In a powder monitor the stream leaves the tilting joint sideways and must turn through a right angle into the barrel. This pipe piece makes the turn and carries the barrel.

- Datum: the tilt axis, at the face of the joint's flange. The flange's neck is stainless, 76 mm outside and 64 inside.
- The barrel's axis meets the tilt axis at a right angle, 76 mm from that face.
- The barrel's stainless threaded neck, also 76 outside and 64 inside, begins 96 mm from the tilt axis.
- Flow: nitrogen with abrasive dry powder at 14 bar. Proof pressure 16 bar.
- Recoil of 1,400 N acts back along the barrel's axis.
- It stands outdoors and is wetted often.

The design is needed 50 times a year.

Powder wears the outside of any bend, so I want an easy radius and a thick wall. The largest radius that fits between the two axes is 76 mm, one pipe diameter, and I use all of it. A straight length of 20 mm then reaches the barrel's neck.

The piece is sand-cast in 304 round a core. That gives a 64 mm bore and a 6 mm wall for 50 pieces a year without costly tooling. Both ends are faced for welding to necks of the same section. A sand-cast bore can lie a millimetre out, so before welding any edge that stands proud inside is ground back to a gentle slope, and no step stands in the stream.

Strength doesn't set the wall. At 16 bar the hoop stress is 1.6 × 64 / 12 = 8.5 MPa. The recoil bends the flange end with 1,400 N × 76 mm = 106 N m, which adds 5 MPa. The rest of the wall is there to be worn away.

The part in FreeCAD (millimetres):

```python
"""Outlet elbow."""

import FreeCAD as App
import Part
from FreeCAD import Vector

RIGHT = Vector(0, 1, 0)
PIPE_D = 76
ELBOW_WALL = 6
ELBOW_R = 76
WATERWAY = PIPE_D - 2 * ELBOW_WALL
OUTLET_STRAIGHT = 20
angle = 90
straight = OUTLET_STRAIGHT
outside = PIPE_D
inside = WATERWAY

mouth = Part.makeFace(
    [Part.Wire(Part.makeCircle(outside / 2)), Part.Wire(Part.makeCircle(inside / 2))],
    "Part::FaceMakerBullseye",
)
centre = Vector(ELBOW_R, 0, 0)
bend = mouth.revolve(centre, RIGHT, angle)
outlet = mouth.rotated(centre, RIGHT, angle).extrude(Vector(straight, 0, 0))
piece = bend.fuse(outlet).removeSplitter()

result = piece
Part.show(result)
```
